Two cables leave the roof of a camera head and turn back into the mast behind it. Drips fall on them from the glasshouse roof, so they need a cover of their own; 40 a year.

Datum: the lens axis, at the height of the head's roof. The roof is flat, 13 mm thick and 150 mm wide, and reaches 61 mm forward. Its underside can be reached before the head is closed. The two cable glands stand 24 mm either side, 40 mm behind the axis; they are 21 mm across and 25 high.

The mast's front cover is a flat face 58 mm behind the axis and 89 mm wide. The cables enter it by an opening 62 mm wide that ends 67 mm above the roof. The cover must clear the glands and shed water forward, away from the mast. Full sun, and no load but a knock.

Water has to run off forward, so the whole top slopes down from the mast: from 82 mm at the back edge to 76 mm over the first 35.5 mm, about 10 degrees, and then more steeply to 41 mm at the front. If the rear part were level, a few drops could run back to the cables' opening. The back is open and ends 0.5 mm from the mast's face. Inside, the ceiling there is at 79 mm, 12 mm above the cable opening.

The hood is 94 mm wide, a little more than the mast's cover, and its front wall stands 24 mm ahead of the lens axis. That leaves room round both glands for the cables to bend.

Screws from above would let water in. Instead, two bosses inside the front corners take M4 inserts from below, and the screws come up through the head's roof.

Walls of 3 mm are enough for a knock. A closed shape with bosses at 40 a year suits printing, and with the hood lying on its front nothing needs support. ASA withstands the sun.

The part in CadQuery (millimetres):

```python
"""Cable hood."""

import cadquery as cq

HOOD_W, HOOD_Y, HOOD_H, HOOD_KNEE, HOOD_SCREWS = 94, (-24, 57.5), 76, (22, 41), [(-36, -8), (36, -8)]
HOOD_BACK_H = 82  # behind the crown the top rises on to this, so that no water runs back to the mast


def make_cable_hood():
    """Roofs the cables between the mast's duct and the head."""
    (front, back), (crown, knee), wall = HOOD_Y, HOOD_KNEE, 3
    hood = (
        cq.Workplane("YZ")
        .polyline([(front, 0), (back, 0), (back, HOOD_BACK_H), (crown, HOOD_H), (front, knee)])
        .close()
        .extrude(HOOD_W / 2, both=True)
    )
    inside = (
        cq.Workplane("YZ")
        .polyline([
            (front + wall, 0),
            (back, 0),
            (back, HOOD_BACK_H - wall),
            (crown + 1, HOOD_H - wall),
            (front + wall, knee - 1.5),
        ])
        .close()
        .extrude(HOOD_W / 2 - wall, both=True)
    )
    blocks = (
        cq.Workplane("XY")
        .pushPoints([(x, (front + wall + y + 8) / 2) for x, y in HOOD_SCREWS])
        .rect(16, 21)
        .extrude(14)
    )
    holes = cq.Workplane("XY").pushPoints(HOOD_SCREWS).circle(5 / 2).extrude(10)
    return hood.cut(inside).union(blocks).cut(holes)


result = make_cable_hood()
```
